The round tube of a lift column, 33 mm across and true only to 0.1 mm, passes upright through a frame block with a 36 mm bore, and one part must steady it there. The tube slides in from above and comes out again for service, and a sudden stop of the vehicle with its load raised presses it sideways with up to 400 N. A 5 mm hexagon key has to cross the bore 22.5 mm below the block's top face to reach the block's own screw, whose head stands 18.1 mm from the bore's axis; the place is indoors and dry, and 200 are needed a year.

The side force is small for a metal bush: 400/(33 × 21) = 0.6 MPa. I turn it from 6061-T6 bar, with seat and bore in one chucking so that they run true, and anodise it black.

The seat is 36.09 mm across and is pressed into the 36 mm bore. It goes 17 mm deep and so ends 5.5 mm above the key's axis. The key is 2.9 mm from axis to corner and passes underneath. The seat's radius of 18.05 mm also just clears the screw's head.

A rim 40 mm across and 4 mm high stops the bush on the block and lengthens the bore to 21 mm. The bore is turned to 33.3 mm, and a 0.5 mm chamfer at the top leads the tube in. The press fit closes the bore by about 0.06 to 0.09 mm, which leaves at least 33.2 mm once the bush is pressed in, and a tube of 33.1 mm keeps 0.11 to 0.14 mm. A bore turned to 33.2 mm would leave that tube only 0.01 to 0.04 mm, which the tolerance of turning can use up, and it might jam.

CAD program (build123d, mm):

```python
"""Clamp bush, drawn at its height above the floor: the block's top face is at z = WALL_TOP = 210."""

import math
from build123d import *

WIDE_PRESS = 0.09
TUBE_SEAT = 0.2
PRESS_CLOSES = 0.1  # the press fit takes up to 0.09 of this from the bore
LEAD_IN = 0.5
GRID = 45
FLOOR_GAP = 30
WALL_H = 4 * GRID
WALL_TOP = FLOOR_GAP + WALL_H
CLAMP_BORE = 36
OUTER_D = 33
BUSH_OUT = [(CLAMP_BORE + WIDE_PRESS, WALL_TOP - 17, LEAD_IN), (CLAMP_BORE + WIDE_PRESS, WALL_TOP), (40, WALL_TOP), (40, WALL_TOP + 4, 1)]
BUSH_BORE = OUTER_D + TUBE_SEAT + PRESS_CLOSES  # as turned, before pressing
BUSH_IN = [(BUSH_BORE, WALL_TOP - 17), (BUSH_BORE, WALL_TOP + 4, LEAD_IN)]


def contour(rows, inside=False):
    """(radius, z) points of a turned outside or inside, with the chamfers worked in."""
    points = [(row[0] / 2, row[1]) for row in rows]
    into = 1 if inside else -1
    around = [(points[0][0] + into, points[0][1]), *points, (points[-1][0] + into, points[-1][1])]
    out = []
    for k, row in enumerate(rows):
        r, z = points[k]
        if len(row) < 3:
            out.append((r, z))
            continue
        for other in (around[k], around[k + 2]):
            share = row[2] / math.dist(other, (r, z))
            out.append((r + (other[0] - r) * share, z + (other[1] - z) * share))
    return out


def half_section(outside, inside=()):
    """The sketch that a turned piece is revolved from."""
    outer, inner = contour(outside), contour(inside, True) if inside else []
    if not inner:
        inner = [(0, outer[0][1]), (0, outer[-1][1])]
    elif inner[-1][0] == 0:
        inner.append((0, outer[-1][1]))
    with BuildSketch(Plane.XZ) as section:
        Polygon(*outer, *reversed(inner), align=None)
    return section.sketch


with BuildPart() as bush:
    revolve(half_section(BUSH_OUT, BUSH_IN), axis=Axis.Z)

result = bush.part
```
